When a two-wheeled robot starts hard it rocks backwards, and this part, 42 mm behind the axle, has to catch it and slide on the classroom floor until it drops forward again. It hangs from the underside of a 1.6 mm chassis, 23.4 mm above the floor, on one M2 × 6 screw driven from below into a nut soldered on top of the board, whose thread begins inside the board 0.2 mm above its underside. In normal driving it must clear 2 mm floor strips with room to spare; a hand on the robot's rear can load it with about 14 N. The yearly need is 1,000.

Acetal slides well and doesn't mark floors, and a plain round peg can be turned from rod with no mould.

It is 17.4 mm long, which leaves 6 mm under it: three times the height of a floor strip, yet it lands after the robot has rocked only about 8°. The robot arrives tilted, so the lower edge touches first, and a 1.2 mm radius there lets it slide instead of digging in.

The M2 × 6 screw is far shorter than the peg. A 4.5 mm counterbore therefore runs up from below and leaves a 2.4 mm floor for the head to clamp. That puts 3.6 mm of screw above the seat, of which 3.4 mm is in the nut's thread.

The peg is 8 mm across. If it drags with 3 N at its foot, the moment is about 50 N·mm, and the seat's 3.7 mm radius turns that into some 14 N on the screw.

The part in FreeCAD (millimetres):

```python
"""Skid. It hangs from z = 0; its screw goes in from below."""

import FreeCAD as App
import Part
from FreeCAD import Vector

BOARD_T = 1.6
WHEEL_D = 60
MOTOR_H = 10
AXLE_Z = WHEEL_D / 2
DECK_Z = AXLE_Z - MOTOR_H / 2  # top of the chassis
BELLY_Z = DECK_Z - BOARD_T
M2_HOLE = 2.2
LEAD_IN = 0.3
SKID_D, SKID_EDGE_R, SKID_BORE, SKID_FLOOR = 8, 1.2, 4.5, 2.4
SKID_GAP = 6  # between the skid's foot and the floor, with the robot level
SKID_L = BELLY_Z - SKID_GAP

foot = Vector(0, 0, -SKID_L)

skid = Part.makeCylinder(SKID_D / 2, SKID_L, foot)
top_edges = [e for e in skid.Edges if abs(e.CenterOfMass.z) < 1e-4]
skid = skid.makeChamfer(LEAD_IN, top_edges)
foot_edges = [e for e in skid.Edges if abs(e.CenterOfMass.z + SKID_L) < 1e-4]
skid = skid.makeFillet(SKID_EDGE_R, foot_edges)

hole = Part.makeCylinder(M2_HOLE / 2, SKID_L + 1, foot)
bore = Part.makeCylinder(SKID_BORE / 2, SKID_L - SKID_FLOOR, foot)
skid = skid.cut(bore).cut(hole)

result = skid
Part.show(result)
```
